- Closes the aft end of a ducted thruster: it fairs the propeller's hub and keeps fingers off the blades. A 12 mm test finger must not pass.
- Datum: the duct's aft face, on the propeller axis.
- There the duct measures 77.2 mm inside and 82.4 mm outside, widening slightly forward. Two bosses, 8.4 mm across, hold M3 threads, opposite each other and 46 mm from the axis.
- The propeller's hub is 43 mm across and ends 5.8 mm ahead of the datum. Two screw heads stand 1.7 mm proud of it, 12 mm from the axis.
- It comes off from astern whenever the propeller is changed.
- River water with drifting weed and gravel. 300 a year.

Cone, guard and rim could be separate, but each joint would add screws in the jet. One sintered PA12 piece does it all, including a hollow cone that needs no core or mould.

The rim sits on the duct's end. A skirt reaches 2.5 mm forward over the outside with about 0.4 mm of play, so it centres the part and leaves the water's path clear.

Four vanes, 3 mm wide and 3.5 mm deep, carry the cone. One ring of 29 mm radius crosses them. It divides the opening into gaps of 8.1 and 8.7 mm: a 12 mm finger stops, while most of the area stays open to the jet.

The cone is 40 mm across at its base and 27 mm long. It is hollow and open toward the propeller, with a wall of about 3 mm, so it holds no thick lump of nylon. Two lugs on the rim take the M3 screws from astern.

The model, in CadQuery:

```python
"""Tail cone. Cone, vanes and finger guard in one; two screws from astern free it, and then the propeller.
z runs aft along the propeller's axis; the datum, the duct's aft face, lies at z = 57 (TAIL_Z)."""

import math
import cadquery as cq

SIDES = (1, -1)  # the two screws, on opposite sides of the axis
NOZZLE_BORE = 78
NOZZLE_D = 90
ARM_ANGLES = (45, 135, 225, 315)
TAIL_Z = 57
VANE_T = 3.5
TAIL_SKIRT = 2.5
GUARD_R = 29
TAIL_SCREW_R = 46
TAIL_SCREW_ANGLE = math.radians(-26)
TAIL_SCREWS = [(side * TAIL_SCREW_R * math.cos(TAIL_SCREW_ANGLE), side * TAIL_SCREW_R * math.sin(TAIL_SCREW_ANGLE)) for side in SIDES]


def lathe(profile):
    """Revolves a profile of (radius, z) about z."""
    return cq.Workplane("XZ").polyline(profile).close().revolve(360, (0, 0), (0, 1))


def ogive(radius, z, length):
    return (
        cq.Workplane("XZ")
        .moveTo(0, z)
        .lineTo(radius, z)
        .bezier([(radius, z + 0.55 * length), (0.35 * radius, z + length), (0, z + length)], includeCurrent=True)
        .close()
        .revolve(360, (0, 0), (0, 1))
    )


inner, skirt, back = NOZZLE_BORE / 2 - 0.4, NOZZLE_D / 2 - 3.35, TAIL_Z + VANE_T
datum = cq.Workplane("XY", origin=(0, 0, TAIL_Z))

ring = lathe([(inner, TAIL_Z), (skirt, TAIL_Z), (skirt, TAIL_Z - TAIL_SKIRT + 0.5), (skirt + 0.5, TAIL_Z - TAIL_SKIRT), (skirt + 1.8, TAIL_Z - TAIL_SKIRT),
              (skirt + 1.8, back), (inner, back)])
guard = datum.circle(GUARD_R + 0.9).circle(GUARD_R - 0.9).extrude(VANE_T)
vanes = datum.polarArray(GUARD_R, ARM_ANGLES[0], 360, len(ARM_ANGLES)).rect(22, 3).extrude(VANE_T)
lugs = datum.pushPoints(TAIL_SCREWS).circle(4.5).extrude(VANE_T)

result = (
    ogive(20, TAIL_Z, 27)
    .union(vanes)
    .union(guard)
    .union(ring)
    .union(lugs)
    .cut(datum.pushPoints(TAIL_SCREWS).circle(11 / 2).extrude(-TAIL_SKIRT))
    .cut(datum.pushPoints(TAIL_SCREWS).circle(3.6 / 2).extrude(VANE_T))
    .cut(ogive(17, TAIL_Z, 24))
)
```
